The base joins the tower and the crosswise stage of a 15 kg benchtop dispenser. Datum: underside, middle of the tower's rear face; x across, y forward.

- Rear upright at y 9.2: M5 threads at x ±50, 4 mm dowels at ±28. Front upright at y 237: threads at ±46, dowels at ±28.
- Four stage posts, M5, at (±60, 360) and (±60, 442). Two 6 mm dowels at (±120, 442) square the axes.
- Air filter, M3, at (-50, 90) and (-26, 90); air block, M3, at (-9, 182) and (-9, 218); M4 earth bolt at (25, 140).
- Cover screws, M3, 8 mm up: tower sides at y 16, 82, 124; stage ends at y 377, 416; stage front at x ±60.
- Room inside the covers: tower from y 1.2 on, 117.6 wide, 115.6 from y 232 on; stage 320.6 wide, y 338.2 to 454.8. The tower shell's rear panel has a return on its right, folded forward to y 7.
- Screw heads may not touch the bench; the feet are 3 mm high.
- 30 a year.

Both axes take their squareness from this plate, so it is one piece of 6061-T6, milled flat, with the dowel holes bored to a press fit. A folded or bolted T would add a joint between tower and stage.

It is 12 mm thick. That sinks the M5 heads 5.5 mm from below and leaves 6.5 mm under them, and it gives the M3 edge threads 4 mm of metal above their axis. Seven pockets, 9 mm deep, take out weight between the seats and leave a 3 mm floor that still closes the case.

The outline follows the covers: 0.1 mm free where a cover is screwed flat on its seat, 0.5 mm where a folded channel slides over. The rear edge has no gap: it is flush with the rear upright at y 1.2, and the rear panel lies on both. Up to y 8 the plate is only 115.4 mm wide, which leaves 1.1 mm beside the shell's return. Round reliefs in the two inside corners of the T let the cutter through. The plate is anodised black, with dowel holes and earth seats kept bare.

The part in FreeCAD (millimetres):

```python
"""Base. T-shaped plate under tower and stage. Origin: underside, at the rear panel's middle."""

import math

import FreeCAD as App
import Part
from FreeCAD import Vector

DOWN = Vector(0, 0, -1)
RIGHT = Vector(1, 0, 0)
LEFT = Vector(-1, 0, 0)
FRONT = Vector(0, 1, 0)


def mirrored(x, *rows):
    return [(side * x, row) for row in rows for side in (-1, 1)]


def spaced(count, pitch, middle=0):
    return [middle + (k - (count - 1) / 2) * pitch for k in range(count)]


def at_x(x, points):
    return [(x, y, z) for y, z in points]


def at_y(y, points):
    return [(x, y, z) for x, z in points]


def at_z(z, points):
    return [(x, y, z) for x, y in points]


PITCH = {2: 0.4, 2.5: 0.45, 3: 0.5, 4: 0.7, 5: 0.8, 6: 1, 8: 1.25, 9.73: 0.907}
CLEARANCE = {2: 2.4, 2.5: 2.9, 3: 3.4, 4: 4.5, 5: 5.5, 6: 6.6}
COUNTERBORE = {3: 6, 4: 8, 5: 10}
COAT = 0.1  # room for the powder under a panel that is screwed flat on its seat
FOLD_PLAY = 0.5
DOWEL_D = 4
DOWEL_TIGHT = 0.02
DOWEL_PRESS = DOWEL_D - DOWEL_TIGHT
SHEET = 1.2
TOWER_W = 120
SHELL_L, SHELL_RETURN = 242, 7
SHIELD_Y = 232.5
SHIELD_T = 1
FRAME_W, BEAM_W = [TOWER_W - 2 * SHEET - 2 * play for play in (COAT, FOLD_PLAY)]
NECK_W = BEAM_W - 2 * SHIELD_T
AIR_IN = (-38, 31.5)
AIR_OUT = (-22, 31.5)
SKIRT_SCREW_Z = 11
SKIRT_SCREW_Y = (16, 82, 124)
FOOT_H = 3
BASE_T = 12
REAR_T, FRONT_T = 16, 10
REAR_Y, FRONT_Y = SHEET + REAR_T / 2, SHELL_L - FRONT_T / 2
REAR_BOLT_X, FRONT_BOLT_X, DOWEL_X = 50, 46, 28
UPRIGHT_BOLTS = mirrored(REAR_BOLT_X, REAR_Y) + mirrored(FRONT_BOLT_X, FRONT_Y)
BASE_DOWELS = mirrored(DOWEL_X, REAR_Y, FRONT_Y)
BOLT_SINK = 5.5
PANEL_THREAD = 7.5
BASE_FLOOR = 3
BASE_POCKETS = [((-47, 47), (25, 78)), ((2, 47), (86, 128)), ((2, 47), (152, 224)), ((-47, -6), (102, 168)), ((-45, 45), (250, 444)), ((-148, -74), (349, 434)), ((74, 148), (349, 434))]
BASE_EARTH_AT = (25, 140)
FILTER_Y = 90
FILTER_SCREWS = [(x, FILTER_Y) for x in spaced(2, 24, AIR_IN[0])]
AIR_BLOCK_AT = (AIR_OUT[0], 169)
AIR_BLOCK_SCREWS = [(13, y) for y in spaced(2, 36, 31)]
STAGE_W = 323
STAGE_Y = (337, 456)
STAGE_R = 7
DECK_POSTS = mirrored(60, 360, 442)
DECK_DOWELS = mirrored(120, 442)
DECK_DOWEL_D = 6
WALL_END_Y, WALL_FRONT_X = (STAGE_Y[0] + 40, STAGE_Y[1] - 40), 60


def outline(corners, z=0):
    """A face at height z through corners (u, v), or (u, v, radius) where they are rounded."""
    points = [Vector(c[0], c[1], z) for c in corners]
    bends = []
    for k, (u, v, *radius) in enumerate(corners):
        corner = points[k]
        if radius and radius[0]:
            r = radius[0]
            back = (points[k - 1] - corner).normalize()
            ahead = (points[(k + 1) % len(points)] - corner).normalize()
            angle = back.getAngle(ahead) / 2
            reach = r / math.tan(angle)
            middle = corner + (back + ahead).normalize() * (r / math.sin(angle) - r)
            bends.append([corner + back * reach, middle, corner + ahead * reach])
        else:
            bends.append([corner])
    edges = []
    for bend, following in zip(bends, bends[1:] + bends[:1]):
        if len(bend) == 3:
            edges.append(Part.Arc(*bend).toShape())
        edges.append(Part.LineSegment(bend[-1], following[0]).toShape())
    return Part.Face(Part.Wire(edges))


def symmetric(half):
    """The corners of the right half, and their mirror images."""
    return half + [(-c[0], *c[1:]) for c in half[::-1]]


def rounded(us, vs, radius, z=0):
    return outline([(us[0], vs[0], radius), (us[1], vs[0], radius), (us[1], vs[1], radius), (us[0], vs[1], radius)], z)


def holes(points, way, d, depth):
    """Plain holes that start on a face which looks along way."""
    return [Part.makeCylinder(d / 2, depth, Vector(*p), way * -1) for p in points]


def tapped(points, way, size, depth):
    """Blind tapped holes, drilled three pitches deeper than the thread."""
    return holes(points, way, size, depth) + holes(points, way, round(size - PITCH[size], 2), depth + 3 * PITCH[size])


def counterbored(points, way, size, sink, depth):
    return holes(points, way, CLEARANCE[size], depth) + holes(points, way, COUNTERBORE[size], sink)


def lowered(points, z):
    """Points (u, z) measured from a piece's lower edge at z."""
    return [(u, v - z) for u, v in points]


BASE_AIR_SCREWS = [(AIR_BLOCK_AT[0] + x, AIR_BLOCK_AT[1] + y) for x, y in AIR_BLOCK_SCREWS]
SKIRT_SCREWS = [(y, SKIRT_SCREW_Z) for y in SKIRT_SCREW_Y]

half, inside = STAGE_W / 2 - SHEET - FOLD_PLAY, STAGE_R - SHEET
rear, front = STAGE_Y[0] + SHEET + FOLD_PLAY, STAGE_Y[1] - SHEET - COAT
heel = FRAME_W / 2 - 2 * FOLD_PLAY  # clear of the shell's return
base = outline(symmetric([(heel, SHEET, 3), (heel, SHELL_RETURN + 1), (FRAME_W / 2, SHELL_RETURN + 6), (FRAME_W / 2, SHIELD_Y - 14), (NECK_W / 2, SHIELD_Y - 4), (NECK_W / 2, rear),
                          (half, rear, inside), (half, front, inside)])).extrude(Vector(0, 0, BASE_T))

cuts = holes(at_z(0, mirrored(NECK_W / 2 + 4, rear - 4)), DOWN, 13, BASE_T)  # reliefs in the inside corners
for xs, ys in BASE_POCKETS:
    cuts.append(rounded(xs, ys, 10, BASE_FLOOR).extrude(Vector(0, 0, BASE_T - BASE_FLOOR)))
cuts += counterbored(at_z(0, UPRIGHT_BOLTS + DECK_POSTS), DOWN, 5, BOLT_SINK, BASE_T)
cuts += holes(at_z(0, BASE_DOWELS), DOWN, DOWEL_PRESS, BASE_T)
cuts += holes(at_z(0, DECK_DOWELS), DOWN, DECK_DOWEL_D - DOWEL_TIGHT, BASE_T)
cuts += holes(at_z(0, FILTER_SCREWS + BASE_AIR_SCREWS), DOWN, 3, BASE_T)
cuts += counterbored(at_z(0, [BASE_EARTH_AT]), DOWN, 4, BOLT_SINK, BASE_T)  # the main earth bolt; its seats are left bare
for side, way in ((-1, LEFT), (1, RIGHT)):
    cuts += tapped(at_x(side * FRAME_W / 2, lowered(SKIRT_SCREWS, FOOT_H)), way, 3, PANEL_THREAD)
    cuts += tapped([(side * half, y, SKIRT_SCREW_Z - FOOT_H) for y in WALL_END_Y], way, 3, PANEL_THREAD)
cuts += tapped(at_y(front, mirrored(WALL_FRONT_X, SKIRT_SCREW_Z - FOOT_H)), FRONT, 3, PANEL_THREAD)

result = base.cut(cuts)
Part.show(result)
```
